- In a robot's elbow, nine M8 screws on ⌀54 clamp the cast aluminium housing to a reducer's output. This part lies under their heads (⌀13) and protects the aluminium.
- The housing's floor there is 16 thick, with a ⌀35 hole in the middle and a ⌀70 pocket wall round it.
- A gear's stem of ⌀17 turns in the middle; its teeth, ⌀22, pass through at assembly.
- Above the floor, 58 is free for the part and the heads.
- The joint must carry 600 Nm peak by friction alone, reversing. Take a friction coefficient of 0.15.
- It works in grease.
- One per robot, 300 a year.

600 Nm at a radius of 27 mm is 22 kN of friction. At 0.15 the nine screws must clamp with 148 kN, or 16.5 kN each. A bare M8 head over a 9 mm hole bears on 69 mm², which gives 239 MPa, too much for cast aluminium. The load has to be spread.

One ring does this for all nine screws and can't be left out under one of them, as loose washers can. It is laser cut from S355 plate: ⌀68 outside, ⌀36 inside, nine holes of 9 mm. The heads span 41 to 67 mm, so they bear fully on it. It covers about 2,040 mm² of floor, and the mean pressure falls to 73 MPa.

At 4 mm thick, each head's load widens at 45° from 13 to 21 mm. That is more than the 18.5 mm between screws, so the loaded areas meet.

The model, in build123d:

```python
"""Bolting ring."""

import math
from types import SimpleNamespace as Sizes
from typing import NamedTuple
from build123d import *

PITCH = {3: 0.5, 4: 0.7, 5: 0.8, 6: 1, 8: 1.25, 10: 1.5}
CLEAR = {3: 3.4, 4: 4.5, 5: 5.5, 6: 6.6, 8: 9, 10: 11, 16: 18}
DOWN = (0, 0, -1)
RIGHT = (0, 1, 0)


class Holes(NamedTuple):
    """Like holes that go in from a plane. kind: "plain", "tapped through" or "reamed" (through); "blind", "tapped" or "dowel" (blind)."""
    at: Plane
    spots: list
    d: float
    depth: float
    kind: str = "plain"
    fine: float = 0
    way: float = 0  # how far the tap drill goes, where it opens a passage

    @property
    def pitch(self):
        return self.fine or PITCH[self.d]

    @property
    def drilled(self):
        return self.way or self.depth + {"tapped": 2.5 * self.pitch if self.kind == "tapped" else 0, "dowel": 1.5}.get(self.kind, 0)

    def places(self, above=0):
        return [self.at.location * Pos(x, y, above) for x, y in self.spots]


def circle(d, count, start=0):
    return [(d / 2 * math.cos(a), d / 2 * math.sin(a)) for k in range(count) for a in [math.radians(start + 360 * k / count)]]


def facing(at, level, way=1):
    """The plane at that level along an axis, looking along it or back."""
    return Plane(at.origin + at.z_dir * level, x_dir=at.x_dir, z_dir=at.z_dir * way)


J3_SEAM = 66
RV25 = Sizes(out_d=94, pilot_d=113, flange_d=133, flange_at=22, seat=40, length=54, case_pcd=123, case_screw=5, out_pcd=54, out_screw=8,
             dowel=5, dowel_out=10, crank_r=30, spur=40, floor=16, boss_d=106, case_thread=15)
RV_OUT_SCREWS = 9
J3_AXIS = Plane((0, J3_SEAM - RV25.flange_at, 0), x_dir=DOWN, z_dir=RIGHT)  # in the elbow housing


def carrier_holes(at, rv):
    return Holes(facing(at, 0), circle(rv.out_pcd, RV_OUT_SCREWS), CLEAR[rv.out_screw], rv.floor)


BOLTING_RING = Sizes(d=68, bore=36, t=4)  # steel, under the heads of the J3 carrier's screws


def sheet(sketch, thickness, *holes):
    """A flat blank with round holes, given as (spots, diameter)."""
    with BuildPart() as plate:
        with BuildSketch():
            add(sketch)
            for spots, d in holes:
                with Locations(*spots):
                    Circle(d / 2, mode=Mode.SUBTRACT)
        extrude(amount=thickness)
    return plate.part


b = BOLTING_RING

result = sheet(Face(Wire.make_circle(b.d / 2)), b.t, ([(0, 0)], b.bore), (carrier_holes(J3_AXIS, RV25).spots, CLEAR[RV25.out_screw]))
```
